Links of a robot arm are joined by radial screws, and something soft has to cover the screw heads against dust, splashes and fingers.

- Datum: the link's axis and the open end of its lip.
- The seat is a plain cylinder, Ø145, from 0 to 12 mm. Twelve M4 countersunk heads lie 0.4 mm below its surface, at mid width.
- Beyond 12 mm the link is Ø148 at two places and Ø150 at the third, and the cover should lie about level with it.
- It carries no load, but must stay in place while the arm turns at up to 120°/s.
- A user rolls it aside by hand to reach the screws, and uses it again.
- Indoor light, cleaning water and warm housings.
- Each arm has three such places: 900 a year.

Rolling it aside and using it again calls for rubber. EPDM keeps its stretch in light, water and warmth. The shape is a plain ring, so I extrude a tube and cut it into 12 mm lengths, the full width of the seat; no mould is needed.

The bore is 140 mm, 5 mm under the seat: a stretch of 3.6%, which a hand still rolls aside. A bore only half a millimetre under the seat would come off more easily, but that is a stretch of only 0.35%, too little to hold the ring surely. EPDM grows about 0.014% per degree more than the aluminium link, so 25 degrees of warming would use up the whole grip, and the bore of an extruded tube this wide varies by a millimetre or more anyway. Whether the ring keeps splashes out is to be tested.

The model shows the ring unstretched, as it is cut, with an outside of 143.5 mm, which makes the wall 1.75 mm. On the seat the stretch thins the wall to about 1.72 mm and narrows the ring by 0.2 mm. There it stands about 0.2 mm proud of a Ø148 link and 0.8 mm below a Ø150 one, near enough to level. It bridges the sunk screw heads without touching them.

The model, in CadQuery:

```python
"""Large band."""

import cadquery as cq

PORT_D, PORT_DEPTH = 148, 12
BAND_WALL, BAND_GRIP, BAND_PROUD = 1.5, 2.5, 0.25  # depth of the seat; the unstretched bore's radius under the seat's; what the wall has over the seat's depth

lip_d = PORT_D - 2 * BAND_WALL
bore = lip_d - 2 * BAND_GRIP
outside = bore + 2 * (BAND_WALL + BAND_PROUD)  # unstretched, as the tube is extruded
length = PORT_DEPTH

result = cq.Workplane("XY").circle(outside / 2).circle(bore / 2).extrude(length)
```
